Melt water from a refrigerator's air cooler has to reach a tray in the machine bay by gravity. Design the pipe. Coordinates: x from the cabinet's centreline, y back from its front, z up from the kitchen floor.

- Cooler outlet: a 12 mm long spigot of 16.2 mm bore at x = −120, z = 1,911, open to the back from y = 500 to 512.
- The inner lining's back wall is at y = 639 and its underside at z = 573. The wall has a 17 mm hole for the pipe in line with the spigot, sealed with silicone. The outer back sheet begins at y = 699.
- The outer floor, z = 512 to 513, has a grommet for a 16 mm pipe at (−120, 170).
- The tray's rim is at z = 164.5. A duckbill valve pushed on the pipe's end reaches 14 mm below it and needs 30 mm of air above the rim.

Expect up to 0.6 litres a day, near freezing. Foam will bury the pipe between the sheets, with no access afterwards. 80 a year.

Nothing in the foam can be repaired, so the pipe is one length with no joint, about 2.3 m long. Stainless 304 tube, 16 mm outside with a 1 mm wall, fits the spigot, the grommet and the valve as it is, and will not rust where nobody can see it.

From the cooler it runs back, then down at y = 674. There it stands 27 mm clear of the cold lining and 17 mm clear of the outer sheet, so foam can flow round it. Under the lining it turns forward and falls 1 in 50 towards the grommet, so that water does not stand there. The short run at the cooler is level.

All three bends have a 32 mm radius, two diameters, which the tube takes without flattening.

The lower end stops at z = 234. With the valve on, the outlet is 55 mm above the tray's rim.

The part in CadQuery (millimetres):

```python
"""Melt pipe. From the cooler's pan, down behind the liner and under it, to the tray."""

from math import atan, sin
import cadquery as cq

SKIN = 1
FLOOR_T = 1
CORNER_GAP = 0.2  # between the lining's floor and its front sheet, welded shut
BASE_TOP = 512
TOP_Z = 2073
SHELL_Z = BASE_TOP + FLOOR_T
FOAM = 60
LINER_T = 0.6
LINER_Y, LINER_Z, LINER_TOP = SKIN + FOAM, SHELL_Z + FOAM, TOP_Z - SKIN - FOAM
FALL = 0.02
SLOPE = atan(FALL)
DRAIN_AT, DRAIN_D, DRAIN_WALL, DRAIN_L = (0, 85), 16, 1, 340
COOLER_D = 400
COOLER_H = 110
COOLER_T = 1.5
COOLER_Y = 300
MELT_AT = (-120, 170)
MELT_R = 32
MELT_Y = 674
FLOOR_Y = LINER_Y + LINER_T + CORNER_GAP
DRAIN_Z = LINER_Z + (DRAIN_AT[1] - FLOOR_Y) * sin(SLOPE) + LINER_T - DRAIN_L
COOLER_Z = LINER_TOP - LINER_T
MELT_Z = COOLER_Z + COOLER_T + DRAIN_D / 2 - COOLER_H
MELT_LOW = SHELL_Z + MELT_R + 5
MELT = [(*MELT_AT, DRAIN_Z), (*MELT_AT, MELT_LOW), (MELT_AT[0], MELT_Y, MELT_LOW + FALL * (MELT_Y - MELT_AT[1])), (MELT_AT[0], MELT_Y, MELT_Z),
        (MELT_AT[0], COOLER_Y + COOLER_D / 2, MELT_Z)]

path = cq.Wire.makePolygon([cq.Vector(*p) for p in MELT]).fillet(MELT_R)

result = (
    cq.Workplane("XY", origin=MELT[0])
    .circle(DRAIN_D / 2)
    .circle(DRAIN_D / 2 - DRAIN_WALL)
    .sweep(path)
)
```
